At the end of a jointed arm, something has to grip the round handle of a 3 kg magnetic stimulation coil and let it go within seconds, with one hand. Handles measure 28 to 34 mm in diameter. The arm ends in an M8 stud, 8 mm long, with a 12 mm hexagon shoulder behind it. A small clamp lever with an M6 x 20 screw and a plastic tip is available. The part works beside the patient's head, where it is touched and wiped all day. 150 a year.

Handles vary by 6 mm, so I make a plain closed ring and let a screw take up the difference. A split collar would need a sleeve for each size. The ring is turned from 6061-T6, light at the end of the arm, with its outer rims broken by 0.5 mm. Both rims of the bore are broken by 0.5 mm too, because handles slide in there and hands wipe over them. The milled flat goes 0.5 mm deeper than the outer rims' chamfer and would leave two sharp ends, so these are broken by 0.5 mm again.

The bore is 35 mm, 1 mm over the largest handle. The outside is 54 mm, and the 9.5 mm wall is there for the threads. The ring is 22 mm wide, enough to steady the handle against the bore.

The arm's stud screws into one side. A flat milled 1 mm deep gives its shoulder a square seat and leaves 8.5 mm of wall, so the 8 mm stud doesn't reach the handle. The clamp lever enters exactly opposite and presses the handle against the side that the arm holds. Its 20 mm screw still reaches a 28 mm handle.

The model, in CadQuery:

```python
"""Coil ring. The ball stud enters from -X, the clamp lever from +X."""

import cadquery as cq

RING = (54, 35, 22)

outside, bore, wide = RING
flat, edge = 1 - outside / 2, 0.5

ring = (
    cq.Workplane("XY")
    .circle(outside / 2)
    .circle(bore / 2)
    .extrude(wide)
    .edges("%CIRCLE")
    .chamfer(edge)
)

# the flat, with its two ends broken
ring = ring.cut(
    cq.Workplane("XZ")
    .polyline([
        (-outside, 0),
        (flat + edge, 0),
        (flat, edge),
        (flat, wide - edge),
        (flat + edge, wide),
        (-outside, wide),
    ])
    .close()
    .extrude(outside, both=True)
)

ring = ring.cut(
    cq.Workplane("YZ", origin=(-outside / 2, 0, wide / 2)).circle(8 / 2).extrude(outside / 2)
)
ring = ring.cut(
    cq.Workplane("YZ", origin=(outside / 2, 0, wide / 2)).circle(6 / 2).extrude(-outside / 2)
)

result = ring
```
